In the middle of a driverless lifting vehicle two small cameras read code labels, one looking up through a 150 mm square window in the deck, the other down through the floor; their support must also keep dirt and dropped screws off the power terminals below. From the centre of the floor plate's top, it fits between two upright cross plates whose facing sides are 97 mm to the front and rear, with holes for M4 screws at ±108 mm across and 119 mm up. Each camera has two M4 holes 58 mm apart, the lower one turned by 90 degrees. Power cables rise to 135 mm, and the lift comes down to 147 mm round a central opening of 336 mm diameter. We build 300 vehicles a year.

The support has to roof the terminals as well as hold the cameras, and must stay inside the lift's opening. I make it from one 3 mm sheet of 5052 aluminium, laser-cut and bent twice. The roof's top lies 139 mm up, which leaves 1 mm over the highest cable, and its corners keep about 14 mm from the opening's edge.

It is 192 mm long and 240 mm wide, larger than the window above on every side, so most of what falls through lands on it. Two legs, 30 mm high, stand 1 mm off the cross plates and take the four screws. The bends have an inside radius of 4 mm, which this alloy takes without cracking.

At 194 mm the support would be exactly as long as the gap between the cross plates, with no play, and a small error in welding or bending would keep it from going in. The welded gap may come out 1 mm short and the bent sheet 0.5 mm long, 1.5 mm together, so I make the support 2 mm shorter than the gap. The 1 mm left at each end is filled with shim washers on the screws, picked to fit at assembly; legs pulled outward instead would bow the roof down toward the cable.

Four holes on a 58 mm circle serve both cameras: one pair for the upper, the other pair, a quarter turn on, for the lower. So the two sit back to back on the same centre.

CAD program (build123d, mm):

```python
"""Camera bridge. X runs along the vehicle and Y across; z = 0 is the ground, 31 mm below the floor plate's top."""

import math
from build123d import *

CLEAR = {3: 3.4, 4: 4.5, 5: 5.5, 6: 6.6, 8: 9, 10: 11, 16: 17.5}


def sin(angle):
    return math.sin(math.radians(angle))


def cos(angle):
    return math.cos(math.radians(angle))


def polar(radius, angle):
    return (radius * cos(angle), radius * sin(angle))


def circle_of(diameter, count, start=0):
    return [polar(diameter / 2, start + 360 * k / count) for k in range(count)]


def holes(points, diameter):
    """Discs for round holes, as a sketch of their own that the caller adds or subtracts."""
    with BuildSketch(mode=Mode.PRIVATE) as pattern:
        with Locations(*points):
            Circle(diameter / 2)
    return pattern.sketch


def bent_section(corners, thickness, radius):
    """Section of a bent sheet from the corners of its middle line; radius is the inside one."""
    with BuildSketch(mode=Mode.PRIVATE) as section:
        with BuildLine(mode=Mode.PRIVATE) as middle:
            FilletPolyline(*corners, radius=radius + thickness / 2)
        trace(middle.edges(), line_width=thickness)
    return section.sketch


BULKHEAD_X = (-496, -100, 100)
BULKHEAD_T = 6
BRACKET_T = 3
BRIDGE_TOP, BRIDGE_W, BRIDGE_LEG, BRIDGE_BEND, BRIDGE_SCREWS, CODE_CAMERA_SCREWS = 170, 240, 30, 4, [(108, 150), (-108, 150)], 58
BRIDGE_PLAY = 1  # at each end, for errors in welding and bending; shim washers on the screws fill it
BRIDGE_X = BULKHEAD_X[2] - BULKHEAD_T / 2 - BRIDGE_PLAY


def bridge_line():
    x, top = BRIDGE_X - BRACKET_T / 2, BRIDGE_TOP - BRACKET_T / 2
    return [(-x, BRIDGE_TOP - BRIDGE_LEG), (-x, top), (x, top), (x, BRIDGE_TOP - BRIDGE_LEG)]


with BuildPart() as part:
    with BuildSketch(Plane.XZ):
        add(bent_section(bridge_line(), BRACKET_T, BRIDGE_BEND))
    extrude(amount=BRIDGE_W / 2, both=True)
    with BuildSketch(Plane.YZ):
        add(holes(BRIDGE_SCREWS, CLEAR[4]))
    extrude(amount=BRIDGE_X, both=True, mode=Mode.SUBTRACT)
    with Locations(*[(x, y, BRIDGE_TOP) for x, y in circle_of(CODE_CAMERA_SCREWS, 4)]):
        Cylinder(CLEAR[4] / 2, 3 * BRACKET_T, mode=Mode.SUBTRACT)

result = part.part
```
